This bracket bolts a 1 kW servo motor to its machine and carries the front bearing and the shaft seal. Measured rearward from the mounting face, the machine asks for a 100 mm square flange, a 95 h7 pilot 3 mm high and four 9 mm holes on a 115 mm circle, with room behind them for 13 mm bolt heads; the seal (46 by 7) lies from -2 to 5 mm, the bearing (62 by 16) from 8 to 24, and the motor frame starts at 20 with a 90 mm bore, four M4 threads at ±28.5 by ±44.5 and a 3 mm dowel at 43 across, 26.5 up, while a keeper plate behind the bearing, 83.2 mm across, is drawn forward by three M5 screws on a 70 mm circle, one of them straight above the axis, and is clocked by a 3 mm dowel pressed into the bracket 37 mm below the axis. The bearing loads it with 1184 N across and up to 286 N along the axis at up to 96 °C, the whole motor may weigh only 4.5 kg, and 10,000 are needed a year.

In steel this piece would weigh about 1.15 kg, a quarter of the motor, so it is aluminium: 0.4 kg. The flange is 10 mm thick, which is hard to die cast without pores. I forge the blank in 6061-T6 with 3° of draft and 1 mm of stock, then turn pilot, seal bore, bearing seat and rear spigot.

The bearing seat is 61.98 mm, 0.02 under the ring. That grip is gone about 30 K above room temperature, since aluminium outgrows the ring, so the ring must also be clamped. The seat therefore ends at 23.65 mm and leaves the ring 0.35 mm proud for the plate to press on. In front, the ring rests on a shoulder 3.5 mm wide.

Behind the flange the body narrows to a cross that clears the bolt heads. The M4 and M5 screws enter from the front, with their heads sunk in counterbores. The rear spigot has an O-ring groove.

The model, in build123d:

```python
"""Front bracket."""

import math
from build123d import *
from build123d.topology import topo_explore_connected_faces

FLANGE, FLANGE_T, CORNER_D, CORNER_R, FLANGE_EDGE = 100, 10, 135, 4, 0.4
MOUNT_PCD, MOUNT_HOLE, HOLE_EDGE = 115, 9, 0.2
PILOT_D, PILOT_H, RIM_D, RIM_EDGE, FACE_AT = 95, 3, 89.5, 0.4, -2
FRAME_AT = 20
TOP_W, SIDE_H, NOTCH_R, RIB_R = 66, 62, 9, 2
SIDE_W = 98
TOP_GROOVES, GROOVE_W, GROOVE_DEPTH = (23.4, 27.8), 2.3, 2
SIDE_GROOVES = (16.6, 21, 25.4)
CLEARANCE = {3: 3.4, 4: 4.5, 5: 5.3}
BRACKET_SCREWS = [(x, y) for y in (44.5, -44.5) for x in (28.5, -28.5)]
BRACKET_CBORE, BRACKET_CBORE_AT = 9, 5
KEEPER_SCREW, KEEPER_PCD, KEEPER_ANGLES, KEEPER_CBORE, KEEPER_CBORE_AT = 5, 70, (90, 210, 330), 15, 5
SEAL_D, SEAL_W = 46, 7
DOWEL_L = 10
DOWEL_IN = 7
DOWEL_DRILL, DOWEL_REAM, DOWEL_HOLE = 2.8, 2.98, 3.2
BRACKET_DOWEL, KEEPER_DOWEL = (43, 26.5), (0, -37)
DRAFT = 2
FORGE_STOCK = 1
FORGE_DRAFT = 3
LEAD = 0.5
SPIGOT_PLAY = 0.01
SEAT_GRIP = 0.02
GLAND_W = 2
GLAND_DEPTH = 1.15
FRONT_BEARING, FRONT_BEARING_AT = (30, 62, 16), 8  # 1180 N at the allowed shaft load: 25,000 hours at 3000 rpm
KEEPER_AT = FRONT_BEARING_AT + FRONT_BEARING[2]
KEEPER_BORE = 55
KEEPER_NIP = 0.35
FRONT_SPIGOT_D, FRONT_SPIGOT_L, FRONT_SPIGOT_BORE, FRONT_GLAND_AT = 90, 5.5, 83.5, 21.8


def polar(radius, angle):
    return radius * math.cos(math.radians(angle)), radius * math.sin(math.radians(angle))


def on_circle(diameter, angles):
    return [polar(diameter / 2, angle) for angle in angles]


def lean(height, angle=DRAFT):
    """How far a drafted wall moves over its height."""
    return height * math.tan(math.radians(angle))


def section(profile):
    """The half section of a turned profile, to revolve about Z."""
    with BuildSketch(Plane.XZ) as half:
        with BuildLine():
            Polyline([(d / 2, z) for d, z in profile], close=True)
        make_face()
    return half.sketch


def outline(corners, z=0):
    """A polygon with its corners rounded, lying at height z."""
    with BuildSketch(Plane.XY.offset(z)) as shape:
        with BuildLine():
            Polyline([corner[:2] for corner in corners], close=True)
        make_face()
        for radius in sorted({r for _, _, r in corners if r}):
            spots = [(x, y) for x, y, r in corners if r == radius]
            fillet([v for v in shape.vertices() if any(math.dist((v.X, v.Y), spot) < 1e-4 for spot in spots)], radius)
    return shape.sketch


def four_ways(quarter):
    """A whole outline from its first quadrant, listed anticlockwise."""
    half = quarter + [(-x, y, r) for x, y, r in reversed(quarter)]
    return half + [(-x, -y, r) for x, y, r in half]


def inside_corners(edges):
    return edges.filter_by(lambda edge: len(topo_explore_connected_faces(edge)) == 2 and edge.is_interior)


def level(shape, z):
    """The edges of a shape that lie at height z."""
    return shape.edges().filter_by_position(Axis.Z, z - 0.01, z + 0.01)


def reamed_hole():
    """A dowel's blind hole down from z = 0; the dowel stops where the reamer ended."""
    drilled = DOWEL_IN + 1
    with BuildPart() as hole:
        revolve(section([(0, 0), (DOWEL_REAM, 0), (DOWEL_REAM, -DOWEL_IN), (DOWEL_DRILL, -DOWEL_IN), (DOWEL_DRILL, -drilled), (0, -drilled - lean(DOWEL_DRILL / 2, 20))]), Axis.Z)
    return hole.part


def gland(diameter, z):
    """The O-ring groove in a spigot, from z on."""
    root = diameter - 2 * GLAND_DEPTH
    return [(diameter + 2, z), (root, z), (root, z + GLAND_W), (diameter + 2, z + GLAND_W)]


def cross(grooved):
    """The outline that frame and brackets share."""
    groove = lambda at: [(at - GROOVE_W / 2, 0, 0.5), (at, GROOVE_DEPTH, 0.6), (at + GROOVE_W / 2, 0, 0.5)] if grooved else []
    side = [(SIDE_W / 2 - depth, y, r) for at in SIDE_GROOVES for y, depth, r in groove(at)]
    top = [(x, FLANGE / 2 - depth, r) for at in TOP_GROOVES for x, depth, r in groove(at)]
    notch = [(SIDE_W / 2, SIDE_H / 2, RIB_R), (TOP_W / 2, SIDE_H / 2, NOTCH_R), (TOP_W / 2, FLANGE / 2, RIB_R)]
    return four_ways(side + notch + top[::-1])


def flange_outline(z):
    with BuildSketch(Plane.XY.offset(z)) as flange:
        Rectangle(FLANGE, FLANGE)
        Circle(CORNER_D / 2, mode=Mode.INTERSECT)
        fillet([v for v in flange.vertices()], CORNER_R)
    return flange.sketch


SEAL_END_AT = FACE_AT + SEAL_W
FRONT_SPIGOT_END = FRAME_AT + FRONT_SPIGOT_L
FRONT_SPIGOT = FRONT_SPIGOT_D - SPIGOT_PLAY
FRONT_SEAT_D, FRONT_HUB_END = FRONT_BEARING[1] - SEAT_GRIP, KEEPER_AT - KEEPER_NIP
DOWEL_ROOM = DOWEL_L - DOWEL_IN + 1
FACE_PROFILE = [(RIM_D + 2 * RIM_EDGE, -PILOT_H), (PILOT_D - 2 * LEAD, -PILOT_H), (PILOT_D, LEAD - PILOT_H), (PILOT_D, 0), (CORNER_D + 2, 0)]
SEAL_PROFILE = [FACE_PROFILE[0], (RIM_D, RIM_EDGE - PILOT_H), (RIM_D, FACE_AT), (SEAL_D + 0.6, FACE_AT), (SEAL_D, FACE_AT + 0.5), (SEAL_D, SEAL_END_AT), (SEAL_D - 3, SEAL_END_AT)]
FRONT_SPIGOT_PROFILE = [(FRONT_SPIGOT_BORE - 1, FRONT_SPIGOT_END), (FRONT_SPIGOT - 2 * LEAD, FRONT_SPIGOT_END), (FRONT_SPIGOT, FRONT_SPIGOT_END - LEAD),
                        (FRONT_SPIGOT, FRAME_AT), (FLANGE + 22, FRAME_AT)]
FRONT_SEAT_PROFILE = [(FRONT_SPIGOT_BORE, FRONT_SPIGOT_END), (FRONT_SPIGOT_BORE, FRONT_HUB_END), (FRONT_SEAT_D + 2 * LEAD, FRONT_HUB_END), (FRONT_SEAT_D, FRONT_HUB_END - LEAD),
                      (FRONT_SEAT_D, FRONT_BEARING_AT), (KEEPER_BORE, FRONT_BEARING_AT), (KEEPER_BORE, FRONT_BEARING_AT - 0.5), (SEAL_D - 3, FRONT_BEARING_AT - 0.5), (SEAL_D - 3, SEAL_END_AT)]


def forged_front_bracket():
    """The forging, with stock on every face that is turned."""
    hub_end, ring_end, front = FRONT_HUB_END + FORGE_STOCK, FRONT_SPIGOT_END + FORGE_STOCK, -PILOT_H - FORGE_STOCK
    ring_bore, seat, seal = FRONT_SPIGOT_BORE - 2 * FORGE_STOCK, FRONT_SEAT_D - 2 * FORGE_STOCK, SEAL_D - 3 - 2 * FORGE_STOCK
    with BuildPart() as forging:
        extrude(flange_outline(-FORGE_STOCK), FLANGE_T + FORGE_STOCK, dir=(0, 0, 1), taper=FORGE_DRAFT)
        extrude(outline(cross(False), -FORGE_STOCK), FRAME_AT + 2 * FORGE_STOCK, dir=(0, 0, 1), taper=FORGE_DRAFT)
        revolve(section([(0, front), (PILOT_D + 2, front), (PILOT_D + 2.6, -FORGE_STOCK), (0, -FORGE_STOCK)]), Axis.Z)
        revolve(section([(0, FRAME_AT), (FRONT_SPIGOT_D + 2.8, FRAME_AT), (FRONT_SPIGOT_D + 2, ring_end), (ring_bore, ring_end), (ring_bore - 0.8, hub_end), (0, hub_end)]), Axis.Z)
        # the bore, sunk from both sides and pierced
        revolve(section([(0, front), (seal + 1.6, front), (seal, SEAL_END_AT), (seal + 0.7, FRONT_BEARING_AT + FORGE_STOCK), (seat - 2.2, FRONT_BEARING_AT + FORGE_STOCK), (seat, hub_end), (0, hub_end)]),
                Axis.Z, mode=Mode.SUBTRACT)
        fillet(inside_corners(level(forging, FRONT_BEARING_AT + FORGE_STOCK)), 2.2)
    return forging.part


ahead, behind = -PILOT_H - 2, FRONT_SPIGOT_END + 2
with BuildPart() as bracket:
    add(forged_front_bracket())
    # turned from the front: mounting face, pilot, sunk face and seal bore
    revolve(section([(0, ahead), (0, SEAL_END_AT), *SEAL_PROFILE[:0:-1], *FACE_PROFILE, (CORNER_D + 2, ahead)]), Axis.Z, mode=Mode.SUBTRACT)
    # turned from the rear: spigot, O-ring groove and bearing seat
    revolve(section([(0, behind), (0, SEAL_END_AT), *FRONT_SEAT_PROFILE[::-1], *FRONT_SPIGOT_PROFILE[1:], (FLANGE + 22, behind)]), Axis.Z, mode=Mode.SUBTRACT)
    revolve(section(gland(FRONT_SPIGOT, FRONT_GLAND_AT)), Axis.Z, mode=Mode.SUBTRACT)
    chamfer(bracket.faces().filter_by(Plane.XY).sort_by_distance((FLANGE / 2 - 4, FLANGE / 2 - 4, 0))[0].outer_wire().edges(), FLANGE_EDGE)
    with Locations(Plane.XY.reverse()):
        with PolarLocations(MOUNT_PCD / 2, 4, 45):
            CounterSinkHole(MOUNT_HOLE / 2, MOUNT_HOLE / 2 + HOLE_EDGE, FLANGE_T + 1, 90)
        with Locations(BRACKET_SCREWS):
            CounterSinkHole(BRACKET_CBORE / 2, BRACKET_CBORE / 2 + HOLE_EDGE, BRACKET_CBORE_AT, 90)
            Hole(CLEARANCE[4] / 2, FRAME_AT + 1)
    with Locations([Pos(*at, FACE_AT) * Rot(180, 0, 0) for at in on_circle(KEEPER_PCD, KEEPER_ANGLES)]):
        CounterSinkHole(KEEPER_CBORE / 2, KEEPER_CBORE / 2 + HOLE_EDGE, KEEPER_CBORE_AT - FACE_AT, 90)
        Hole(CLEARANCE[KEEPER_SCREW] / 2, KEEPER_AT - FACE_AT)
    # for the dowels of keeper and frame
    with Locations((*KEEPER_DOWEL, FRONT_HUB_END)):
        add(reamed_hole(), mode=Mode.SUBTRACT)
    with Locations((*BRACKET_DOWEL, FRAME_AT)):
        Hole(DOWEL_HOLE / 2, DOWEL_ROOM)

result = bracket.part
```
